The two side rails of a drone's landing leg need cross members. The rails are parallel 6061 tubes, 40 mm outside, with their axes 400 mm apart. Measured from the middle between them, two dampers act at 122 mm to each side, through brackets made to suit your part. In a hard landing each damper pushes with 3.2 kN, square to the member. A second, lightly loaded place in the same leg takes the same part. All joints are permanent, and the leg is aged in an oven afterwards. It works outdoors, close to the ground. The year's need is 40.

Each damper pushes 78 mm from a rail's axis. If the rails gave no support against twisting, the bending between the dampers would be 3.2 kN x 78 mm = 250 N m.

A 6061 tube of 32 x 3 mm has 1815 mm³, so it sees 138 MPa. Beside the brackets' welds aged tube yields at about 170 MPa. A 28 x 3 tube would reach 187 MPa and bend, so 32 mm it is. The real stress is lower, as the welded rails do hold the ends.

Being narrower than the rails, the tube can sit on them with full saddles. It is sawn and notched at both ends with a 40 mm hole saw. A 3 mm hole, 50 mm from one rail's axis, lets the air out in welding and in the oven.

CAD program (build123d, mm):

```python
"""Rung, along x from one rail's axis at x = 0 to the other's at x = 400. The middle between the rails is at x = 200; the rails run along z."""

import math
from typing import NamedTuple
from build123d import *

X = Vector(1, 0, 0)
Z = Vector(0, 0, 1)
DOWN = (Align.CENTER, Align.CENTER, Align.MAX)


def sin(degrees):
    return math.sin(math.radians(degrees))


def cos(degrees):
    return math.cos(math.radians(degrees))


def slope(degrees):
    """The direction that runs outward and rises at this angle."""
    return Vector(cos(degrees), 0, sin(degrees))


HEAVY_TUBE = (40, 5)
RUNG_TUBE = (32, 3)
ANCHOR_TUBE = (38, 6)
BREATHER_D, BREATHER_AT = 3, 50  # lets the air out of each tube in welding and ageing
LOW_Z = 712
INNER_FACE = 710
ROOT_REACH = 52
LEG_Y = 200
THIGH_RISE, SHIN_FALL = 4, 41
KNEE_X, ANKLE_X = 1215, 1730
THIGH_RUNG_X, SHIN_RUNG_X, FOOT_RUNG_Z = 1000, (1300, 1484), 205


class Member(NamedTuple):
    """A straight tube from node to node. An end is notched to the tube that it meets (diameter, direction), or cut square."""
    tube: tuple
    start: Vector
    end: Vector
    on_start: tuple | None
    on_end: tuple

    @property
    def plane(self):
        along = (self.end - self.start).normalized()
        return Plane(self.start, along, self.on_end[1] - along * along.dot(self.on_end[1]))

    @property
    def notches(self):
        """Each notch in the tube's own coordinates: node, diameter, direction."""
        plane = self.plane
        return [(plane.to_local_coords(node), on[0], plane.to_local_coords(self.start + on[1].normalized()))
                for node, on in ((self.start, self.on_start), (self.end, self.on_end)) if on]

    @property
    def span(self):
        """The tube's two ends; on a tube of its own size the ears of a notch are cut back."""
        trim = [on[0] / 4 if on and on[0] == self.tube[0] else 0 for on in (self.on_start, self.on_end)]
        return trim[0], (self.end - self.start).length - trim[1]


def between(tube, start, end, first, second, way):
    """A member between two parallel tubes."""
    return Member(tube, Vector(start), Vector(end), (first[0], way), (second[0], way))


def at_x(a, b, x):
    return a + (b - a) * ((x - a.X) / (b.X - a.X))


def other_side(point):
    return Vector(point.X, -point.Y, point.Z)


LEG_PIN = Vector(INNER_FACE, LEG_Y, LOW_Z) + slope(THIGH_RISE) * ROOT_REACH
KNEE = at_x(LEG_PIN, LEG_PIN + slope(THIGH_RISE), KNEE_X)
ANKLE = at_x(KNEE, KNEE + slope(-SHIN_FALL), ANKLE_X)
RUNG_NODES = [(at_x(LEG_PIN, KNEE, THIGH_RUNG_X), slope(THIGH_RISE)), *((at_x(KNEE, ANKLE, x), slope(-SHIN_FALL)) for x in SHIN_RUNG_X),
              (Vector(ANKLE_X, LEG_Y, FOOT_RUNG_Z), Z)]
RUNGS, ANCHOR_RUNGS = ([between(tube, other_side(node), node, HEAVY_TUBE, HEAVY_TUBE, way) for node, way in nodes]
                       for tube, nodes in ((RUNG_TUBE, RUNG_NODES[1:3]), (ANCHOR_TUBE, RUNG_NODES[::3])))


def sink(d, depth):
    """A hole down from each current location."""
    Cylinder(d / 2, depth, align=DOWN, mode=Mode.SUBTRACT)


def tube_section(tube, plane):
    with BuildSketch(plane) as section:
        Circle(tube[0] / 2)
        Circle(tube[0] / 2 - tube[1], mode=Mode.SUBTRACT)
    return section.sketch


def breather(tube, start, way):
    """Where a tube that runs from start along way is pierced, and the outward direction there."""
    out = way.cross(Z).normalized()
    return start + way * BREATHER_AT + out * tube[0] / 2, out


def pierce(tube, at, out):
    with Locations(Plane(at, z_dir=out)):
        sink(BREATHER_D, tube[1] + 2)


member = RUNGS[0]

first, last = member.span
with BuildPart() as tube:
    extrude(tube_section(member.tube, Plane.YZ.offset(first)), last - first)
    for node, d, way in member.notches:
        with BuildSketch(Plane(node, z_dir=way)):
            Circle(d / 2)
        extrude(amount=4 * d, both=True, mode=Mode.SUBTRACT)
    pierce(member.tube, *breather(member.tube, X * first, X))

result = tube.part
```
